Line crews turn an oil-immersed switch through 90° from outside its tank, using a hook on a long insulated stick, and must see from a few metres off which way it is set. The handle wanted fits a 14 mm shaft that ends 22 mm out from the face of a fixed gland, with a 5 mm cross hole 12 mm out from that face. It must pass 10 N·m, take a 20 mm hook, turn without rubbing on the gland, and live outdoors under a hood. Yearly need: 2,000.

Hook eye, pointer and hub in one piece suit a casting, and 2,000 a year carry a permanent mould, so it is A356 aluminium. The parting plane runs through the shaft's axis along the middle of an 8 mm web, and the outline has 3° of draft on both sides.

The eye has a 23 mm hole in a 44 mm round and is centred on the shaft's axis, so a twist of the stick turns the shaft without pulling it sideways. The pointer reaches about 46 mm to one side, beyond the eye's rim, where it can be seen.

The hub is 32 mm across and starts 0.5 mm clear of the gland. A cross pin passes the torque: 10 N·m over 23 mm, between the middles of the hub's walls, is 435 N a side. On 5 × 9 mm of aluminium that is about 10 MPa. Bore, pin hole and the hub's open face are machined after casting, and powder coat protects the rest. That face is drawn square to the shaft, without draft, so the mould must give it 3° and 1.5 mm to spare at the parting plane; the draft takes 0.8 mm of that at the hub's edge.

CAD program (CadQuery, mm):

```python
"""Switch handle. Hot-stick eye and pointer.

The origin is on the shaft's axis in the hub's open face, 0.5 mm out from the gland's face; -Z points outward, away from the tank.
GLAND_TIP, SHAFT_TIP, HANDLE_PIN_AT and HANDLE_AT are counted from the outer face of the tank's wall instead, also negative outward.
"""

import cadquery as cq

GLAND_TIP = -24
SHAFT_D = 14
SHAFT_TIP = -46
HANDLE_PIN_D = 5
HANDLE_PIN_AT = -36
HANDLE_AT, HUB_D, HUB_L, HANDLE_WEB = GLAND_TIP - 0.5, 32, 27, 8
HANDLE_EYE_AT, HANDLE_EYE_D, HANDLE_EYE_HOLE, POINTER_AT, POINTER_R, POINTER_L = -43, 44, 23, -10, 4, 45
HANDLE_BORE_L = HANDLE_AT - SHAFT_TIP + 1


def both_halves(sketch, thick, draft):
    """A web that is drafted away from the parting plane on both sides."""
    half = cq.Workplane("XZ").placeSketch(sketch).extrude(thick / 2, taper=draft)
    eye = (
        cq.Workplane("XZ")
        .center(0, HANDLE_EYE_AT)
        .circle(HANDLE_EYE_HOLE / 2)
        .extrude(thick / 2, taper=-draft)
    )
    return half.cut(eye).mirror("XZ", union=True)


def switch_handle_casting():
    side, back = HANDLE_EYE_D / 2, POINTER_AT + POINTER_R
    outline = [
        (-side, back),
        (-side, HANDLE_EYE_AT),
        (side, HANDLE_EYE_AT),
        (side, POINTER_AT - 4 * POINTER_R),
        (POINTER_L + 3 * POINTER_R, back),
        (-side, back),
    ]
    shape = (
        cq.Sketch()
        .polygon(outline)
        .vertices("not <Y")
        .fillet(POINTER_R)
        .reset()
        .push([(0, HANDLE_EYE_AT)])
        .circle(side)
        .reset()
        .clean()
    )
    web = both_halves(shape, HANDLE_WEB, 3).faces("|Y").edges().fillet(2)
    hub = (
        cq.Workplane("XY")
        .circle(HUB_D / 2)
        .extrude(-HUB_L)
        .faces("<Z")
        .edges()
        .fillet(HUB_D / 2 - 5)
        .rotate((0, 0, 0), (0, 0, 1), 90)
    )
    # the seam where the web runs into the hub
    seam = cq.selectors.BoxSelector(
        (-HUB_D / 2 - 0.2, -HANDLE_WEB / 2 - 0.2, -HUB_L - 0.2),
        (HUB_D / 2 + 0.2, HANDLE_WEB / 2 + 0.2, back + 1),
        boundingbox=True,
    )
    return web.union(hub).edges(seam).fillet(1.5)


casting = switch_handle_casting()
pin_hole = (
    cq.Workplane("XZ", origin=(0, 0, HANDLE_PIN_AT - HANDLE_AT))
    .workplane(offset=-HUB_D)
    .circle(HANDLE_PIN_D / 2)
    .extrude(2 * HUB_D)
)
handle = (
    casting
    .cut(cq.Workplane("XY").circle(SHAFT_D / 2).extrude(-HANDLE_BORE_L))
    .cut(cq.Workplane("XY").circle((SHAFT_D - 0.25) / 2).extrude(-HANDLE_BORE_L - 0.5))
    .faces(">Z")
    .edges(cq.selectors.RadiusNthSelector(0))
    .chamfer(0.5)
    .cut(pin_hole)
)

result = handle
```
